This block carries the inlet and measuring section of a nitrogen flow controller. 1,500 a year; 10 bar; at most 0.4 kg.

Datum: centre of the inlet face; x downstream, y to the back, z up. Millimetres.

- Inlet: female G1/2, 15 deep; four M4 on a 27 square.
- A stack of screens and sleeve, up to 18.46 diameter, loads from the inlet and fills x = 30 to 93. A G1/2 ring, threaded at x = 15.5 to 21.5, clamps it.
- Top face, z = 17.5: gas taps at x = 71 and 89; M2.5 screws at the same x, y = ±7, and at (59.1, -2), (59.1, 7), (115, 0).
- Back face, y = 17.5: M4 at (x, z) = (15, 12.5) and (102, -12.5).
- A 35 square valve block meets it at x = 117.5. At (y, z): 8 mm gas passage (0, -5); 5 mm dowels (±12.5, 0); M4 x 12 screws into the valve block (±4.8, 13.5) and out of it (±9.8, -13.5).
- O-rings seal the gas passage and the gas taps. Their grooves are in the mating parts, so this block's faces stay flat there.

The mass limit settles the metal: about 110 cm³ is 0.3 kg in aluminium and nearly 0.9 kg in stainless steel. I mill it from 6061-T6 bar and anodise it, with the threads masked.

The inlet thread runs on to 27 mm so that the clamping ring has thread behind the fitting. An 18.5 mm bore then takes the stack and ends at x = 93 on a shoulder, where it narrows to a 16 mm plenum 10 mm long. The offset 8 mm passage is drilled from the joint face into that plenum.

The two upper joint screws need room for heads and key. A well in the top, 17 × 21 mm and 7.8 mm deep, gives it and leaves a 5 mm wall for the heads to pull on. Its corners have 2.1 mm radius for the cutter. The well's floor is 1.7 mm thick over the plenum, so it can't go much deeper. The lower two screws get tapped holes with 9 mm of thread.

CAD program (FreeCAD, mm):

```python
"""Meter body. The origin is the middle of the inlet face's bottom edge, so z is 17.5 more here than in the brief."""

import FreeCAD as App
import Part
from FreeCAD import Vector


class Thread:
    def __init__(self, d, pitch, length, core, drilled):
        self.d, self.pitch, self.length = d, pitch, length
        self.core, self.drilled = core, drilled


SIDE = 35
BODY_L = 117.5
EDGE = 0.3
AXIS = SIDE / 2
PORT, PORT_MOUTH = Thread(20.955, 1.814, 15, 19, 19), 21.6  # ISO 228 G1/2
FLANGE_TAP, FLANGE_PITCH = Thread(4, 0.7, 7, 3.3, 9.5), 27
FLANGE_HOLES = [(i * FLANGE_PITCH / 2, j * FLANGE_PITCH / 2) for i in (-1, 1) for j in (-1, 1)]
MOUNT_TAP, MOUNTS = Thread(4, 0.7, 6, 3.3, 8), [(15, 30), (102, 5)]  # x and z in the back face
JOINT_TAP = Thread(4, 0.7, 9, 3.3, 10.5)
JOINT_CLEAR = 4.3
JOINT_WALL = 5
JOINT_Z, UPPER_Y, LOWER_Y = 13.5, 4.8, 9.8  # the screws, from the axis
UPPER_WELL = (17, 21)
WELL_DEPTH = 7.8
WELL_R = 2.1
UPPER_WELL_X = BODY_L - JOINT_WALL - UPPER_WELL[0] / 2
UPPER_SCREWS, LOWER_SCREWS = ([(side * y, AXIS + z) for side in (-1, 1)] for y, z in ((UPPER_Y, JOINT_Z), (LOWER_Y, -JOINT_Z)))
DOWEL_D = 5
DOWEL_DEPTH = 8.3
DOWELS = [(side * 12.5, AXIS) for side in (-1, 1)]
BORE = 18.5
STACK_BORE = 16
PLENUM_L = 10
SENSOR_X, TAP_D, TAP_PITCH, TAP_LEAD = 80, 2, 18, 3
ELEMENT_L = 40
SLEEVE_L = 55.5
SLEEVE_SEAT = 49
SLEEVE_TAPS = (SLEEVE_SEAT - ELEMENT_L - TAP_LEAD, SLEEVE_SEAT + TAP_LEAD)
SLEEVE_X = SENSOR_X + TAP_PITCH / 2 - SLEEVE_TAPS[1]
SCREEN_T, SPACER_L = 0.5, 6
STACK_X, STACK_END = SLEEVE_X - SPACER_L - 2 * SCREEN_T, SLEEVE_X + SLEEVE_L + SCREEN_T
RING_TAP = Thread(PORT.d, PORT.pitch, 27, PORT.core, STACK_X)
SMALL_TAP = Thread(2.5, 0.45, 5.9, 2.05, 6.6)
SMALL_Y = 7
HOUSING_X = 45.5
PLUG_SEAT = 3.2
PLUG_FLANGE = 0.4
BOARD_X = HOUSING_X + PLUG_SEAT + PLUG_FLANGE
BRACKET_X = 104
BRACKET_FEET = [(BODY_L - JOINT_WALL / 2 - BRACKET_X, 0)]
PLUG_BRACKET_FEET = [(10, -2), (10, SMALL_Y)]
BRACKET_SCREWS = [(x0 + x, y) for x0, feet in ((BOARD_X, PLUG_BRACKET_FEET), (BRACKET_X, BRACKET_FEET)) for x, y in feet]
PASSAGE_D = 8
FEED_Z = 12.5

# drilling directions
ONWARD = Vector(1, 0, 0)
BACK = Vector(-1, 0, 0)
DOWN = Vector(0, 0, -1)
FORWARD = Vector(0, -1, 0)


def counterbore(r, wide_r, wide_depth, depth, spot, way):
    wide = Part.makeCylinder(wide_r, wide_depth, spot, way)
    return wide.fuse(Part.makeCylinder(r, depth, spot, way))


def tapped(thread, spot, way):
    return counterbore(thread.core / 2, thread.d / 2, thread.length, thread.drilled, spot, way)


def port(thread):
    """A G1/2 port with its four flange holes."""
    centre = Vector(0, 0, AXIS)
    mouth_r, core_r = PORT_MOUTH / 2, thread.core / 2
    tools = [
        tapped(thread, centre, ONWARD),
        Part.makeCone(mouth_r, core_r, mouth_r - core_r, centre, ONWARD),
    ]
    tools += [tapped(FLANGE_TAP, centre + Vector(0, y, z), ONWARD) for y, z in FLANGE_HOLES]
    return tools


body = Part.makeBox(BODY_L, SIDE, SIDE, Vector(0, -SIDE / 2, 0))
body = body.makeChamfer(EDGE, [e for e in body.Edges if e.BoundBox.XLength < 0.01])

cuts = port(RING_TAP)
cuts.append(counterbore(STACK_BORE / 2, BORE / 2, STACK_END, STACK_END + PLENUM_L, Vector(0, 0, AXIS), ONWARD))
cuts.append(Part.makeCylinder(PASSAGE_D / 2, BODY_L - STACK_END - PLENUM_L / 2, Vector(BODY_L, 0, FEED_Z), BACK))

# well for the upper joint screws' heads and key
well = Part.makeBox(
    UPPER_WELL[0], UPPER_WELL[1], WELL_DEPTH,
    Vector(UPPER_WELL_X - UPPER_WELL[0] / 2, -UPPER_WELL[1] / 2, SIDE - WELL_DEPTH),
)
cuts.append(well.makeFillet(WELL_R, [e for e in well.Edges if e.BoundBox.ZLength > WELL_DEPTH / 2]))

for y, z in UPPER_SCREWS:
    cuts.append(Part.makeCylinder(JOINT_CLEAR / 2, JOINT_WALL, Vector(BODY_L, y, z), BACK))
for y, z in LOWER_SCREWS:
    cuts.append(tapped(JOINT_TAP, Vector(BODY_L, y, z), BACK))
for y, z in DOWELS:
    cuts.append(counterbore(DOWEL_D / 2 - 0.1, DOWEL_D / 2, DOWEL_DEPTH, DOWEL_DEPTH + 1, Vector(BODY_L, y, z), BACK))

for x in (SENSOR_X - TAP_PITCH / 2, SENSOR_X + TAP_PITCH / 2):
    cuts.append(Part.makeCylinder(TAP_D / 2, AXIS, Vector(x, 0, SIDE), DOWN))
    for y in (-SMALL_Y, SMALL_Y):
        cuts.append(tapped(SMALL_TAP, Vector(x, y, SIDE), DOWN))
for x, y in BRACKET_SCREWS:
    cuts.append(tapped(SMALL_TAP, Vector(x, y, SIDE), DOWN))
for x, z in MOUNTS:
    cuts.append(tapped(MOUNT_TAP, Vector(x, SIDE / 2, z), FORWARD))

for tool in cuts:
    body = body.cut(tool)

result = body.removeSplitter()
Part.show(result)
```
